The frame of a crop-spraying drone has an upper and a lower deck whose facing surfaces are 66 mm apart, and this part ties them together across the aircraft, once ahead of the tank and once behind the battery. Measured from its middle, each deck brings M5 screws on the centre line at 60 and 120 mm to either side; at the rear, the battery's socket on the upper deck adds two M4 screws at 38 mm to either side. At the front, two foam pads, 40 x 40 mm, centred at mid-height 90 mm to either side, press on its face with up to 500 N together when the full tank surges. Power leads pass its ends from 140 mm out. It meets fertiliser spray, and 1,000 interchangeable pieces are needed a year.

The piece has to hold screws from above and below and resist a push on its side. A closed box does both, but leaves no way in for nuts. I therefore draw an extrusion in 6063-T6, 25 mm wide and 66 mm high, with 7 mm flanges that take an M5 thread directly, 1.4 diameters deep.

The webs carry little and are only 1.6 mm thick. Each pad pushes with 250 N over 40 mm of a 52 mm span. Even if a strip of web just 40 mm wide carried that alone, it would see 2,000 N mm / 17 mm³ = 117 MPa, below the alloy's yield of about 170.

It is sawn to 270 mm, which ends 5 mm short of the leads. A jig places the eight M5 and two M4 holes. Both positions get the same drilling, so there is one part to stock. It is anodised with the threads masked.

The model, in CadQuery:

```python
"""Cross beam."""

import cadquery as cq

SIDES = (1, -1)

FRAME_H = 66
BEAM_W = 25
CROSS_BEAM_L = 270
BEAM_WALL, BEAM_FLANGE = 1.6, 7
CROSS_SCREWS_X = (-120, -60, 60, 120)
PLUG = (64, 22, 22)

SOCKET_SCREWS_X = [k * (PLUG[0] / 2 + 6) for k in SIDES]

bore = (
    cq.Workplane("YZ")
    .rect(BEAM_W - 2 * BEAM_WALL, FRAME_H - 2 * BEAM_FLANGE)
    .extrude(CROSS_BEAM_L / 2, both=True)
    .edges("|X")
    .fillet(4)
)

beam = (
    cq.Workplane("YZ")
    .rect(BEAM_W, FRAME_H)
    .extrude(CROSS_BEAM_L / 2, both=True)
    .edges("|X")
    .fillet(1)
    .cut(bore)
)

top = cq.Workplane("XY", origin=(0, 0, FRAME_H / 2))
beam = (
    beam.copyWorkplane(top)
    .pushPoints([(x, 0) for x in CROSS_SCREWS_X])
    .hole(5)
    .copyWorkplane(top)
    .pushPoints([(x, 0) for x in SOCKET_SCREWS_X])
    .hole(4, BEAM_FLANGE + 3)
)

result = beam
```
